A cover closes the back of a robot's elbow and must keep out water jets and coolant. Measured from the elbow's pivot height and middle plane, the flat rear face is 102 mm wide and runs from 49 mm below to 74.8 mm above, with an opening 76 mm wide from 42 below to 67 above. The cover's rim, 4 to 5 mm wide, follows the outer edge of that face and is drawn to stand 0.8 mm off it. Four M3 screws, tightened to 0.6 N m, pass 44.5 mm to each side, at 39 below and 62 above. This part seals the gap; the yearly need is 400.

Nitrile withstands coolant and oil, and sheet 1 mm thick is squeezed by 20% in the 0.8 mm gap. It is cut by laser, since 400 a year do not call for a punch.

The outline is 101 mm wide and 123.3 mm high, so it stays 0.5 mm inside the elbow's sides. The band is 4.5 mm wide at the sides, 5 mm below and 6 mm above. It covers the cover's rim and little more, as a wider band would add rubber that nothing presses.

At each screw the band swells to a radius of 4.5 mm round a 3.4 mm hole. That leaves 2.8 mm of rubber on the inner side, so water that creeps along a screw is also kept out of the elbow.

CAD program (build123d, mm):

```python
"""Elbow gasket, drawn flat: x runs across from the elbow's middle plane, y up from its pivot height."""

import math
from functools import cache
from build123d import *

X, Y, Z = Vector(1, 0, 0), Vector(0, 1, 0), Vector(0, 0, 1)
DRAFT = 1.1
LEAD_IN = 0.5
GASKET, GASKET_GAP = 1, 0.8  # nitrile, 40 Shore A: as cut, and as squeezed by 1 N m on M4 and 0.6 N m on M3
CLEARANCE = {2.5: 2.9, 3: 3.4, 4: 4.5, 5: 5.5, 6: 6.6, 10: 11}
SUNK_HEAD = 2.24  # ISO 10642: across, in diameters
SLACKEN, TIGHTEN = 3, 1  # a slot reaches so far behind its point, and ahead of it; this part has none
ELBOW_HALF = 51
ELBOW_BACK_R = 90
ELBOW_SEAM = -50
ELBOW_FLOOR = -49
ELBOW_SCREW_Y, ELBOW_SCREW_Z, ELBOW_COVER_EDGE = 44.5, (-39, 62), 5
FORE_BOSS_R = 4.5


def facing(point, out):
    """The plane through a point that looks along out."""
    return Plane(point, x_dir=Y if abs(Vector(out).X) > 0.99 else X if abs(Vector(out).X) < 0.01 else Z, z_dir=out)


def lean(length, degrees=DRAFT):
    return length * math.tan(math.radians(degrees))


def sunk_d(hole):
    return SUNK_HEAD * hole.screw + 0.1


def revolved(points):
    """The solid that an outline of (radius, z) sweeps about z."""
    return Solid.revolve(Face(Wire.make_polygon([(r, 0, z) for r, z in points])), 360, Axis.Z)


def cut_holes(*tables):
    for h in tables:
        r, outline = h.d / 2, [(0, h.above)]
        mouth = LEAD_IN if h.kind == "seat" else (sunk_d(h) - h.d) / 2 if h.kind == "sunk" else 0
        outline += [(r + mouth, h.above)] * bool(h.above) + ([(r + mouth, 0), (r, -mouth)] if mouth else [(r, 0)] * (not h.above)) + [(r, -h.depth)]
        if h.drilled > h.depth:
            outline += [(h.drill / 2, -h.depth), (h.drill / 2, -h.drilled)]
        outline += [(0, -h.drilled - h.blind * lean(h.drill / 2, 90 - h.point / 2))]
        with Locations(*[facing(p, h.out) for p in h.at]):
            add(revolved(outline), mode=Mode.SUBTRACT)


def window(u0, u1, v0, v1, r):
    with BuildSketch() as sketch:
        with Locations(((u0 + u1) / 2, (v0 + v1) / 2)):
            RectangleRounded(u1 - u0, v1 - v0, r)
    return sketch.sketch


def with_bosses(sketch, screws, r):
    """A pocket's outline, less a boss round each screw that is tied to the wall behind it."""
    with BuildSketch() as pocket:
        add(sketch)
        for x, z, angle in screws:
            with Locations(Location((x, z), angle) * Pos(r, 0)):
                SlotCenterToCenter(2 * r, 2 * r, mode=Mode.SUBTRACT)
    return pocket.sketch


def plate(sketch, thickness, *holes):
    with BuildPart() as flat:
        extrude(sketch, thickness, dir=Z)
        cut_holes(*holes)
    return flat.part


ELBOW_SCREWS = [(side * ELBOW_SCREW_Y, z, 90 - side * 90) for side in (1, -1) for z in ELBOW_SCREW_Z]  # across, up, the way out
ELBOW_LID_X = ELBOW_SEAM - GASKET_GAP


def cut_out(sketch, holes=(), slots=(), windows=()):
    """holes: (points, diameter); slots: (points, width, the way ahead); windows: sketches."""
    with BuildSketch() as flat:
        add(sketch)
        for points, d in holes:
            with Locations(*points):
                Circle(d / 2, mode=Mode.SUBTRACT)
        for points, wide, turn in slots:
            with Locations(*[Location(p, turn) * Pos((TIGHTEN - SLACKEN) / 2, 0) for p in points]):
                SlotCenterToCenter(SLACKEN + TIGHTEN, wide, mode=Mode.SUBTRACT)
        for opening in windows:
            add(opening, mode=Mode.SUBTRACT)
    return flat.sketch


def rim_gasket(outline, opening, screws, screw, boss_r):
    return cut_out(outline, [([s[:2] for s in screws], CLEARANCE[screw])], windows=[with_bosses(opening, screws, boss_r)]), GASKET


@cache
def elbow_gasket():
    top = math.sqrt(ELBOW_BACK_R**2 - ELBOW_LID_X**2)
    outline = window(0.5 - ELBOW_HALF, ELBOW_HALF - 0.5, ELBOW_FLOOR, top, ELBOW_COVER_EDGE)
    return rim_gasket(outline, window(5 - ELBOW_HALF, ELBOW_HALF - 5, ELBOW_FLOOR + 5, top - 6, 2), ELBOW_SCREWS, 3, FORE_BOSS_R)


@cache
def make_elbow_gasket():
    return plate(*elbow_gasket())


result = make_elbow_gasket()
```
